Between a planetary reducer and the rod that raises a 600 kg rack sits this part, 1,000 a year, which swings about 150° and passes 200 N·m. Taking the reducer's 80 mm output flange as datum, with the throw at 0°, there are M6 threads on a 63 mm circle at 67.5° and every 45° on to 292.5°, and a 6 mm locating pin on the same circle at 180°; a 95 x 120 x 13 ball bearing, whose inner ring ends at 103 mm, stands 9.5 to 22.5 mm out, and the rod's bush begins just beyond 25 mm. The rod turns on a 20 mm pin, 30 mm off the axis, that has a 26 x 3.5 mm head at its back and needs 20 mm of grip under 7 kN.

The rod's force should go straight into the ball bearing, so the crank is a thick disc that fills the bearing's bore, not an arm. I turn it from C45, with the reducer's pilot and the bearing's seat in one chucking so that they run true.

The seat is 95.02 for a press fit. A collar of 101 x 2.5 stops the inner ring and stays clear of the outer one. Behind the seat the disc is 1 mm slimmer, so the bearing slides on easily until its last stretch.

At 25 thick there is room for 20 mm of pin bore and, behind it, a 27 mm pocket for the pin's head. Six M6 screws, sunk 7 mm to clear the rod, clamp it to the flange, and a 3 mm deep recess centres it. The locating pin has a blind hole opposite the throw.

The part in build123d (millimetres):

```python
"""Crank."""

import math
from functools import cache
from build123d import *

def sin(degrees):
    return math.sin(math.radians(degrees))


def cos(degrees):
    return math.cos(math.radians(degrees))


def tan(degrees):
    return math.tan(math.radians(degrees))


def ring(radius, count, start=0):
    return [(radius * cos(start + 360 * k / count), radius * sin(start + 360 * k / count)) for k in range(count)]


PILOT = 3
CLEAR = {3: 3.4, 4: 4.5, 5: 5.5, 6: 6.6, 8: 9}  # ISO 273
POINT = 140
CRANK_CBORE = (11, 7)
ROCKER_T = 20
THROW = 30
CRANK_BEARING = (95, 120, 13)
CRANK_D, CRANK_T, CRANK_COLLAR, CRANK_POCKET, LIFT_FLANGE_D = CRANK_BEARING[0] + 0.02, 25, (101, 2.5), 27, 80
CRANK_CIRCLE = 63  # and the pilot of 80, as ISO 9409-1-63 has them
CRANK_BOLTS, CRANK_DOWEL = ring(CRANK_CIRCLE / 2, 8, 22.5)[1:-1], (-CRANK_CIRCLE / 2, 0)
PIN_D = 20
LEAD = 0.5
DOWEL = (6, 16)


def figure(points, plane=Plane.XY, radius=0, inset=0):
    """A polygon with round corners, drawn smaller by inset."""
    turn = math.copysign(1, sum(a[0] * b[1] - a[1] * b[0] for a, b in zip(points, points[1:] + points[:1])))
    corners = []
    for before, at, after in zip(points[-1:] + points, points, points[1:] + points[:1]):
        u, v = (Vector(at) - Vector(before)).normalized(), (Vector(after) - Vector(at)).normalized()
        corners.append((Vector(at) + Vector(-u.Y - v.Y, u.X + v.X) * (turn * inset / (1 + u.dot(v))), turn * u.cross(v).Z))
    with BuildSketch(plane) as sketch:
        Polygon(*[(p.X, p.Y) for p, _ in corners[:: int(turn)]], align=None)
        for p, bend in corners if radius else []:
            fillet(sketch.vertices().sort_by_distance(p)[0], radius - math.copysign(inset, bend))
    return sketch.sketch


def discs(points, d, plane=Plane.XY):
    with BuildSketch(plane) as sketch:
        with Locations(*points):
            Circle(d / 2)
    return sketch.sketch


def level(z):
    return Plane.XY.offset(z)


def section(points):
    """Half a section through a turned piece: radius and height."""
    return figure(points, Plane.XZ)


@cache
def dowel_hole(held=DOWEL[1] / 2, spare=1):
    """Reamed half a millimetre deeper than the dowel, and drilled deeper still by spare."""
    r, depth = DOWEL[0] / 2, held + 0.5
    with BuildPart() as hole:
        revolve(section([(0, 0), (r + LEAD, 0), (r, -LEAD), (r, -depth), (r - 0.1, -depth), (r - 0.1, -depth - spare), (0, -depth - spare - (r - 0.1) / tan(POINT / 2))]), Axis.Z)
    return hole.part


@cache
def bored(d, length, through=True):
    """A bore from z = 0 down, with lead-in chamfers."""
    r = d / 2
    far = [(r, LEAD - length), (r + LEAD, -length)] if through else [(r, -length)]
    with BuildPart() as hole:
        revolve(section([(0, 0), (r + LEAD, 0), (r, -LEAD), *far, (0, -length)]), Axis.Z)
    return hole.part


def crank_profile():
    """The bearing is pressed on over a slimmer end, up to the collar."""
    r, pilot, collar, shoulder = CRANK_D / 2, LIFT_FLANGE_D / 2, CRANK_COLLAR[0] / 2, CRANK_T - CRANK_COLLAR[1]
    start, slim = shoulder - CRANK_BEARING[2], r - LEAD
    return [(0, CRANK_T), (collar - LEAD, CRANK_T), (collar, CRANK_T - LEAD), (collar, shoulder), (r, shoulder), (r, start), (slim, start - 2), (slim, LEAD - PILOT), (slim - LEAD, -PILOT),
            (pilot + LEAD, -PILOT), (pilot, LEAD - PILOT), (pilot, 0), (0, 0)]


with BuildPart() as body:
    revolve(section(crank_profile()), Axis.Z)
    with Locations(*[(x, y, CRANK_T) for x, y in CRANK_BOLTS]):
        CounterBoreHole(CLEAR[6] / 2, CRANK_CBORE[0] / 2, CRANK_CBORE[1], CRANK_T)
    with Locations((THROW, 0, CRANK_T)):
        add(bored(PIN_D, ROCKER_T), mode=Mode.SUBTRACT)
    extrude(discs([(THROW, 0)], CRANK_POCKET, level(-PILOT)), amount=PILOT + CRANK_T - ROCKER_T, mode=Mode.SUBTRACT)  # room for the pin's head
    with Locations(Plane((*CRANK_DOWEL, 0), z_dir=(0, 0, -1))):
        add(dowel_hole(), mode=Mode.SUBTRACT)

result = body.part
```
